A towing robot leans back on a caster on a sprung arm. This part carries the arm's hinge, its spring and its stops.

Datum: chassis top on the caster's stem axis, arm at rest; x forward, y left, z up.
- Chassis: M4 threads at x ±7, y ±52.
- Hinge: 5.95 mm pin along y at x 76, z 14.2; the arm with its bushes is 63.4 mm wide.
- Spring: 22 mm outside, on the stem axis, from z 26.3; it gives 28 N at 30 mm length.
- Rubber stop: 16 mm across, inside the spring, on the same seat.
- Height screw: M4, from the arm at x 21, its head resting on this part and tilting as the arm swings up 5.9 degrees.
- Room: motor brackets at y ±39 ahead of x 71; a solenoid from x 87; beside the cheeks, the chassis bends upward from x -13 back, and a speaker stands on it from x 14.
- Load: 115 N up on the rubber stop in a jerk.
- 1,500 a year.

Spring, stop and screw all push on one roof, while the hinge sits low and well forward. A top hat with its cheeks drawn forward joins them without a second piece. It is laser-cut from 3.04 mm DC01, bent and zinc-plated.

The roof's underside is at z 56.2, which gives the spring its 30 mm. Inside, the cheeks are 63.9 mm apart and leave the arm 0.5 mm of play; outside they measure 70 mm and pass between the motor brackets.

The feet are only 26 mm long. Ahead of them the cheeks taper down to the hinge and end at x 83.5, short of the solenoid. Both hinge holes are drilled in line at 6.1 mm, so the pin still enters after plating.

The height screw runs in a slot 5 mm wide. It extends 6.5 mm forward, because the screw crosses the roof up to 4.4 mm further forward as the arm rises.

The model, in CadQuery:

```python
"""Rear bracket. Its roof seats the spring, the buffer and the hanger screw; its cheeks reach forward to the arm's pivot.
x and y run from the caster's stem axis; z runs from the floor, 20.76 below the chassis top."""

import cadquery as cq

CLEAR_M4 = 4.5
PLATE, BEND_R = 3.04, 3  # 11 gauge steel
CHASSIS_Z = 16
CHASSIS_T = 4.76
CHASSIS_TOP = CHASSIS_Z + CHASSIS_T
CHASSIS_HALF_W = 110
FOOT_L, FOOT_HOLE = 24, 17
REAR_HAT = dict(length=26, half=35, under=77, screws=(-7, 7))
ARM_L = 76
PIVOT_Z = 35
PIVOT_D = 6
PIVOT_EAR = 7.5
PIVOT_HOLE = PIVOT_D + 0.1  # in the bracket, with room for its plating
HANGER_X = 21
HANGER_SLOT = (6.5, 5)
HAT_ROOF = 35


def hat(length, half, under, screws, reach=0):
    """A top-hat bracket that straddles a caster, drawn out forward by `reach`."""
    toe, inner = half + FOOT_L, half - PLATE
    foot_top, top = CHASSIS_TOP + PLATE, under + PLATE
    holes = (
        cq.Workplane("XY", origin=(0, 0, CHASSIS_TOP))
        .pushPoints([(x, s * (half + FOOT_HOLE)) for x in screws for s in (1, -1)])
        .circle(CLEAR_M4 / 2)
        .extrude(PLATE)
    )
    return (
        cq.Workplane("YZ", origin=(-length / 2, 0, 0))
        .polyline([
            (-toe, CHASSIS_TOP), (-inner, CHASSIS_TOP), (-inner, under),
            (inner, under), (inner, CHASSIS_TOP), (toe, CHASSIS_TOP),
            (toe, foot_top), (half, foot_top), (half, top),
            (-half, top), (-half, foot_top), (-toe, foot_top),
        ])
        .close()
        .extrude(length + reach)
        # insides of the bends, then their outsides
        .edges("|X exc (>Z or <Z)")
        .filter(lambda e: abs(e.Center().y) < half + 1)
        .fillet(BEND_R)
        .edges("|X and (>Z or <Z)")
        .filter(lambda e: abs(e.Center().y) < half + 1)
        .fillet(BEND_R + PLATE)
        .cut(holes)
    )


blank = hat(**REAR_HAT, reach=ARM_L)
foot, roof, low = REAR_HAT["length"] / 2, REAR_HAT["under"], PIVOT_Z - PIVOT_EAR

side = (
    cq.Workplane("XZ")
    .polyline([
        (-foot - 1, CHASSIS_Z), (foot, CHASSIS_Z), (foot, low),
        (ARM_L + PIVOT_EAR, low), (ARM_L + PIVOT_EAR, PIVOT_Z + PIVOT_EAR),
        (HAT_ROOF, roof - 2 * BEND_R), (HAT_ROOF, roof + 2 * PLATE), (-foot - 1, roof + 2 * PLATE),
    ])
    .close()
    .extrude(CHASSIS_HALF_W, both=True)
    .edges("|Y and >X")
    .fillet(5)
)

pivot = (
    cq.Workplane("XZ")
    .moveTo(ARM_L, PIVOT_Z)
    .circle(PIVOT_HOLE / 2)
    .extrude(CHASSIS_HALF_W, both=True)
)

hanger = (
    cq.Workplane("XY", origin=(HANGER_X + HANGER_SLOT[0] / 2, 0, roof))
    .slot2D(HANGER_SLOT[0] + HANGER_SLOT[1], HANGER_SLOT[1])
    .extrude(PLATE)
)

result = blank.intersect(side).cut(pivot).cut(hanger)
```
